Please design the cross plate at the shaft end of a toy's motor. It also gives the floor plate something to lock against. Measure from the motor's axis and its front face.

The motor's nose boss is 6.15 mm in diameter and 1.7 mm long. A worm 6 mm in diameter is already on the shaft and has to pass through; its near end is 5 mm from the motor's face. Above it a gear of 11.5 mm outside radius turns about a cross axis 13.5 mm up and 12.5 mm from that face. The side plates' inner faces are 10.6 mm either side, each with an opening 7.5 mm high and 2.7 mm wide at axis height, in 2.5 mm sheet.

The floor plate lies 7.6 to 10.1 mm below the axis. It has two sprung catches with 4.4 mm between their noses and 6.2 mm between their arms. They must be spread from above; the floor plate then slides 2.1 mm toward the motor, and they close 0.3 mm clear of your plate's motor side. When the floor plate is forced back, they push on your plate with 10 N.

At a landing the nose presses down with about 8 N. 20,000 a year, assembled by hand without glue.

One hole does two jobs here. At 6.35 mm it lets the worm through and then seats the nose boss. I cut it 0.1 mm high, so the nose rests on the hole's floor, where the load presses it, and the motor stays at its proper height.

The gear limits the height. At 10.5 mm the plate's upper corner clears the gear by 1.5 mm; at 15 mm only 0.16 mm would be left.

A tenon 6 mm wide goes down between the catches' arms and ends 9.9 mm below the axis, inside the floor's thickness. Its tip narrows to 3.8 mm to enter between the noses. The taper is steep, 1.1 mm a side over 1.7 mm, so that it spreads the catches more than it presses them down.

Laser-cut plywood of 2.5 mm suits all this and stays 2.5 mm clear of the worm. Slit tabs at the ends, 0.1 mm higher than their openings, spring in and hold.

CAD program (FreeCAD, mm):

```python
"""Inner plate. The motor's axis is at x = y = 0, y is up, and the motor's front face lies on z = 2.5, the worm's side on z = 0.

MOTOR_Z and BELLY_Z (the floor plate's top) are heights above the side plates' feet.
"""

import FreeCAD as App
import Part
from FreeCAD import Vector

PLY = 2.5  # basswood craft sheet
SLIT = 0.3  # relief cut that lets a tab spring
SLIT_DEPTH = 2.5  # past the tab's root
TAB_GRIP = 0.1  # a tab is this much wider than its mortise: all that its fingers spring, set for each batch by the kerf offset
TAB_LENGTH = PLY - 0.2  # stays under the far face of a thin sheet
TAB_LEAD = 0.4
HALF_GAP = 10.6  # centre line to the inside of a side plate
MOTOR_Z = 34.6
BELLY_Z = 27
INNER_PLATE_HEIGHT = 10.5  # passes under the gear
TENON = 6  # under the inner plate, down into the floor plate
TENON_LEAD = (1.1, 1.7)  # a side, and high: steep, so that it spreads the pawls and doesn't press them down
MOTOR_TAB = 7.5
MOTOR_TAB_SLITS = 3
BOSS_PLAY = 0.2
NOSE_SEAT_LIFT = BOSS_PLAY / 2  # the motor's nose lies on its seat's floor, where weight and tooth force press it
NOSE_D = 6.15


def prism(points):
    """A polygon in the XY plane, as thick as the sheet."""
    corners = [Vector(x, y, 0) for x, y in points]
    return Part.Face(Part.makePolygon(corners + corners[:1])).extrude(Vector(0, 0, PLY))


def spring_tab(width, slit_pitch):
    """A tab from the origin along +y, with led-in corners, and the two slits that let it spring."""
    half = (width + TAB_GRIP) / 2
    tab = prism([
        (-half, 0),
        (half, 0),
        (half, TAB_LENGTH - TAB_LEAD),
        (half - TAB_LEAD, TAB_LENGTH),
        (TAB_LEAD - half, TAB_LENGTH),
        (-half, TAB_LENGTH - TAB_LEAD),
    ])
    slits = [
        Part.makeBox(SLIT, TAB_LENGTH + SLIT_DEPTH, PLY, Vector(x - SLIT / 2, -SLIT_DEPTH, 0))
        for x in (-slit_pitch / 2, slit_pitch / 2)
    ]
    return tab, Part.makeCompound(slits)


def motor_plate(height):
    """A cross plate with a sprung tab into each side plate."""
    tab, slits = spring_tab(MOTOR_TAB, MOTOR_TAB_SLITS)
    tabs = [
        App.Placement(Vector(side * HALF_GAP, 0, 0), App.Rotation(Vector(0, 0, 1), -90 * side)).toMatrix()
        for side in (-1, 1)
    ]
    plate = Part.makeBox(2 * HALF_GAP, height, PLY, Vector(-HALF_GAP, -height / 2, 0))
    plate = plate.makeFillet(0.5, [e for e in plate.Edges if e.BoundBox.ZLength > PLY / 2])
    plate = plate.multiFuse([tab.transformed(m) for m in tabs])
    for m in tabs:
        plate = plate.cut(slits.transformed(m))
    return plate.removeSplitter()


plate = motor_plate(INNER_PLATE_HEIGHT)
half, tip = TENON / 2, BELLY_Z - TAB_LENGTH - MOTOR_Z
taper, rise = TENON_LEAD
# The tenon for the floor plate's pawls
tenon = prism([(half, 0), (-half, 0), (-half, tip + rise), (taper - half, tip), (half - taper, tip), (half, tip + rise)])
plate = plate.fuse(tenon).removeSplitter()
# Passes the worm and seats the nose boss of a frame 130 motor
plate = plate.cut(Part.makeCylinder((NOSE_D + BOSS_PLAY) / 2, PLY + 2, Vector(0, NOSE_SEAT_LIFT, -1)))

result = plate.removeSplitter()
Part.show(result)
```
